At each end of a transformer's clamp beam a 16 mm tie rod comes out through the upright web at 45°, pulled to 10 kN, and needs a seat square to its axis on the web's outer face. The rod passes a slot in the web 96 mm long and 22 mm high, its axis lies 43 mm from the nearer flange, and it ends 73 mm beyond the web's face, measured along the axis, of which bush flange, washer and two nuts take 31 mm; the bush has a 23.6 mm spigot and a 36 mm flange. A beam may be pushed straight on, square to its web, over ties that are already in place, the whole works in hot oil, and with eight seats to a transformer the yearly need is 960.

A rolled angle set on its two toes gives a face at 45° to the web without bending or building up plates. A 72 mm length of 65 × 65 × 11 mm S355 angle is sawn off, and straddles the web's slot. That length leaves 7 mm to the nearer flange for welding.

Each toe has a 5 mm chamfer. The two chamfers lie in one plane, so the angle stands flat on the web and does not rock on its edges. The bush then bears 38.5 mm along the rod from the web, and the nuts end about 3.5 mm short of the rod's tip.

The slot for the bush is 24 mm wide and open at the toe. A closed hole could not pass over a leaning rod when the beam is pushed on square.

The slotted leg spans about 57 mm with 48 mm of width left: 10,000 × 57 / 4 / (48 × 11² / 6) = 147 MPa.

The part in FreeCAD (millimetres):

```python
"""End anchor. An angle that stands on both toes; the bush bears on z = 0."""

import FreeCAD as App
import Part
from FreeCAD import Vector

ANCHOR_SLOT = 24
END_ANCHOR, END_ANCHOR_L, TOE_LAND = (65, 11), 72, 5  # the angle's leg and wall; its length; the chamfer on which each toe stands

leg, wall = END_ANCHOR
half = leg / 2
profile = [
    (half, 0),
    (-half, 0),
    (-half, -wall + TOE_LAND),
    (-half + TOE_LAND, -wall),
    (half - wall, -wall),
    (half - wall, -leg + TOE_LAND),
    (half - wall + TOE_LAND, -leg),
    (half, -leg),
]
points = [Vector(x, -END_ANCHOR_L / 2, z) for x, z in profile]
angle = Part.Face(Part.makePolygon(points + points[:1])).extrude(Vector(0, END_ANCHOR_L, 0))

r = ANCHOR_SLOT / 2
a, b = Vector(-leg, -r, 0), Vector(0, -r, 0)
c, d = Vector(0, r, 0), Vector(-leg, r, 0)
slot = Part.Wire([
    Part.makeLine(a, b),
    Part.Arc(b, Vector(r, 0, 0), c).toShape(),
    Part.makeLine(c, d),
    Part.makeLine(d, a),
])

result = angle.cut(Part.Face(slot).extrude(Vector(0, 0, -wall)))
Part.show(result)
```
